When a side door of a sanding machine opens, a coded magnetic switch must stop the drives. This part holds the switch on the frame, just inside the door opening.

- Datum: the corner post's face toward the opening (y = 0) and the frame's outer plane.
- Switch: 25 mm wide, 88 mm high, 18 mm deep, on two M4 × 20 screws 78 mm apart through flanges 13 mm thick. Its centre line is at y = 21 mm and its back lies in the outer plane.
- The magnet on the shut door stands beside it from y = 37.5 mm, 4 mm from the switch, and comes to 2.5 mm from the outer plane.
- The post is square tube with a 2.5 mm wall and corners rounded to 5 mm.
- The switch weighs 90 g; add cable pull and the shock of a slammed door.
- At the other side door this arrangement is mirrored, at another height; 300 a year in all.

The switch sits beside the post, not on it, so it needs a small shelf in the frame's outer plane. A flat tab does this: laser-cut from 6.35 mm S235, tapped, and welded along one edge to the post.

- **Thickness.** The screws have 20 - 13 = 7 mm left for thread. The plate gives 6.35 mm, which is nine turns of M4, so no loose nuts are needed inside the frame.
- **Size.** It is 35 mm wide and 92 mm high, and backs the whole 88 mm case. The free edge is at y = 35 mm, 2.5 mm short of the magnet.
- **Room for the weld.** Between post and switch 8.5 mm stays open. The post's rounded corner leaves only 6.35 - 5 = 1.35 mm of the tab's edge against the flat face, so the groove in front is filled with weld, flush with the outer plane, and a fillet runs along the back.
- **Both sides.** The tab is flat, alike at top and bottom, and threaded right through, so the same part fits the left and the right door.

The free corners are rounded to 5 mm, and the threads are masked for painting.

The part in OpenSCAD (millimetres):

```openscad
// Interlock tab. The origin is midway between the screws, in the middle of the plate's thickness:
// the post's face is at y = -21, and the frame's outer plane at x = 3.175 (at the other door, x = -3.175).

$fn = 96;

PLATE_6 = 6.35;
T2 = 50.8;
SIDES = [-1, 1];
FRONT_Y = 130;
INTERLOCK_Y = FRONT_Y + T2 + 21;
INTERLOCK_SCREW = 39;

edge = FRONT_Y + T2 - INTERLOCK_Y;
tip = 14;
half_height = 46;
corner_radius = 5;
screw_diameter = 4;
eps = 0.1;

module outline() {
    hull() {
        translate([edge, -half_height])
            square([tip - corner_radius - edge, 2 * half_height]);
        for (s = SIDES)
            translate([tip - corner_radius, s * (half_height - corner_radius)])
                circle(r = corner_radius);
    }
}

// The profile lies in YZ, the plate's thickness runs along X
rotate([90, 0, 90])
    difference() {
        linear_extrude(height = PLATE_6, center = true)
            outline();
        for (s = SIDES)
            translate([0, s * INTERLOCK_SCREW, 0])
                cylinder(d = screw_diameter, h = PLATE_6 + 2 * eps, center = true);
    }
```
